- It stiffens the edge of a lifting platform on a warehouse robot. People sometimes step on a corner: 1000 N.
- The platform is a 5 mm aluminium plate, 540 x 800 mm, with 90 mm corner radii. A notch 162 mm wide is open to the front edge.
- Datum: the plate's middle. It rests on four posts, at (±112.5, 178) and (±95.5, -262), so the front corners overhang most.
- The body's lid lies 47 mm under the plate when the platform is down. At least 25 mm must stay open there, so that fingers aren't crushed.
- Two cross bars, 528 mm long, end against it on the inside.
- The outside is visible and is brushed against by hands and racks; it should follow the plate's edge.
- One for each robot, 300 a year.

The edge needs depth, but the finger gap allows only 47 − 25 = 22 mm. I take a flat bar 20 mm high, which leaves 27 mm open, and make it 6 mm thick.

The material is 6061-T6, which welds to the plate. One bar is bent the easy way round the whole platform, from one side of the notch to the other, about 2.35 m long. One piece puts no joint in the corners, where people step. Its outside follows the plate's 90 mm radius; the inside radius of 84 mm is 14 times the thickness, gentle enough for the hard temper. Hands brush against the bar, and plain sawn edges would be sharp, so the lower edges and the upright edges of both ends have a 0.4 mm chamfer, cut before the bar is welded on. The upper edges lie against the plate and stay square.

The bar alone has a section modulus of 6 × 20²/6 = 400 mm³, and the plate above works with it. For 1000 N on a front corner I estimate 94 MPa. Beside a weld the alloy softens, and I allow about 110 MPa there, so the margin is thin and needs a load test.

The model, in OpenSCAD:

```openscad
// Deck rim. x and y run from the plate's middle, with y to the front; z = 0 is the plate's underside.

$fn = 360;

WIDTH = 540;
LENGTH = 800;
CORNER = 90;
DECK_T = 5;
DECK_EDGE = 25;
RIM_T = 6;
NOTCH_W = 162;
EDGE_BREAK = 0.4;  // chamfer on the edges that a hand meets

BOTTOM = DECK_T - DECK_EDGE;
TIP = 10;  // length of the rim's end pieces beside the notch
eps = 1;

// The deck's rounded outline, set in by inset, from z0 to z1.
module plate(inset, z0, z1) {
    translate([0, 0, z0])
        linear_extrude(z1 - z0)
            hull()
                for (x = [-1, 1], y = [-1, 1])
                    translate([x * (WIDTH / 2 - CORNER), y * (LENGTH / 2 - CORNER)])
                        circle(CORNER - inset);
}

// Closed rim with both lower edges chamfered.
module ring() {
    difference() {
        hull() {
            plate(0, BOTTOM + EDGE_BREAK, 0);
            plate(EDGE_BREAK, BOTTOM, 0);
        }
        plate(RIM_T, BOTTOM - eps, eps);
        hull() {
            plate(RIM_T - EDGE_BREAK, BOTTOM - eps, BOTTOM);
            plate(RIM_T, BOTTOM - eps, BOTTOM + EDGE_BREAK);
        }
    }
}

// End of the rim at the notch's right side, with its upright and lower edges chamfered.
module tip() {
    c = EDGE_BREAK;
    x0 = NOTCH_W / 2;
    x1 = x0 + TIP;
    y0 = LENGTH / 2 - RIM_T;
    y1 = LENGTH / 2;
    hull() {
        translate([0, 0, BOTTOM + c])
            linear_extrude(-BOTTOM - c)
                polygon([[x1, y0], [x1, y1], [x0 + c, y1], [x0, y1 - c], [x0, y0 + c], [x0 + c, y0]]);
        translate([x0 + c, y0 + c, BOTTOM])
            cube([TIP - c, RIM_T - 2 * c, -BOTTOM]);
    }
}

union() {
    difference() {
        ring();
        translate([-(NOTCH_W + TIP) / 2, LENGTH / 2 - RIM_T - eps, BOTTOM - eps])
            cube([NOTCH_W + TIP, RIM_T + 2 * eps, -BOTTOM + 2 * eps]);
    }
    // upright edges beside the notch
    tip();
    mirror([1, 0, 0]) tip();
}
```
